- Keeps the window of an underwater laser on its end cap.
- Datum: the cap's flat outer face and its axis.
- Window: sapphire, 80 across and 20 thick, lying on the face over an O-ring 60 inside and 3.53 thick. A rubber pad on top, 1 thick and 68 inside, is to be pressed to 0.8.
- Cap: grade 5 titanium, with six M4 threads on a 96 circle, 11 deep.
- A plastic bracket surrounds the place, with a hole 110.6 across.
- Light leaves as a flat fan, 45° either side of the axis in air and less in water, and is within 20 of the axis at the window's outer face.
- Depth 4,000 m presses the window inward. A leak could raise the inside to 0.7 bar on deck, which pushes it out.
- Sea water. One a year.

The sea holds the window down, so the ring only has to press the pad and resist the 0.7 bar. That is 0.07 N/mm² over the sealed circle of about 67: some 250 N, or 42 N a screw. Pressing the pad takes far more. A fifth off rubber of some 5 N/mm², over the pad's 1,400 mm², is 1.4 kN or 230 N a screw if the rubber spreads freely, but some 13 times that, or 3 kN a screw, if it grips the faces, as it is 6 wide and only 1 thick. That is too much for the screws. So the pad goes in thinly greased, and the screws are pulled evenly until no feeler enters between ring and cap, before the bracket goes on. An M4 screw can pull some 2,500 N.

I turn it from grade 5 titanium, like the cap. An aluminium ring, with sea water in the crevice between the two metals, would corrode.

The ring seats metal to metal on the cap. Its pocket is 20.8 deep, which sets the pad at 0.8 however hard the screws are pulled, so the sapphire can't be overloaded. The pocket is 80.4 across, 0.2 clear of the window all round.

The lip comes in to 68, over the pad's whole width. It then opens at 45°, parallel to the fan's edge in air, and stays well outside the light. The outside is 110, to pass the bracket's hole, and leaves nearly 5 of metal outside the screw holes. With a total height of 26, an M4 × 35 screw enters the cap by 9.

The model, in FreeCAD:

```python
"""Retainer. z = 0 is its outer face and z points away from the cap, whose face lies at z = -26."""

import math

import FreeCAD as App
import Part
from FreeCAD import Vector

GASKET_SET = 0.8
RETAINER_R, RETAINER_L, RETAINER_PCD, WINDOW_D, WINDOW_T = 55, 26, 96, 80, 20
CLEAR = {3: 3.4, 4: 4.5, 5: 5.5, 6: 6.6, 8: 9, 10: 11}


def bolt_circle(pcd, count, z, start=0):
    angles = [math.radians(start + 360 * k / count) for k in range(count)]
    return [Vector(pcd / 2 * math.cos(a), pcd / 2 * math.sin(a), z) for a in angles]


def drill(shape, holes, d, depth):
    return shape.cut([Part.makeCylinder(d / 2, depth, p, Vector(0, 0, -1)) for p in holes])


def half_section(*points):
    corners = [Vector(x, 0, z) for x, z in points]
    return Part.Face(Part.makePolygon(corners + corners[:1]))


lip = WINDOW_T + GASKET_SET - RETAINER_L
section = half_section((WINDOW_D / 2 + 0.2, -RETAINER_L), (RETAINER_R, -RETAINER_L), (RETAINER_R, -2), (RETAINER_R - 2, 0), (37, 0), (34, -3), (34, lip), (WINDOW_D / 2 + 0.2, lip))
retainer = section.revolve(Vector(0, 0, 0), Vector(0, 0, 1), 360)
retainer = drill(retainer, bolt_circle(RETAINER_PCD, 6, 0, 30), CLEAR[4], RETAINER_L)

result = retainer
Part.show(result)
```
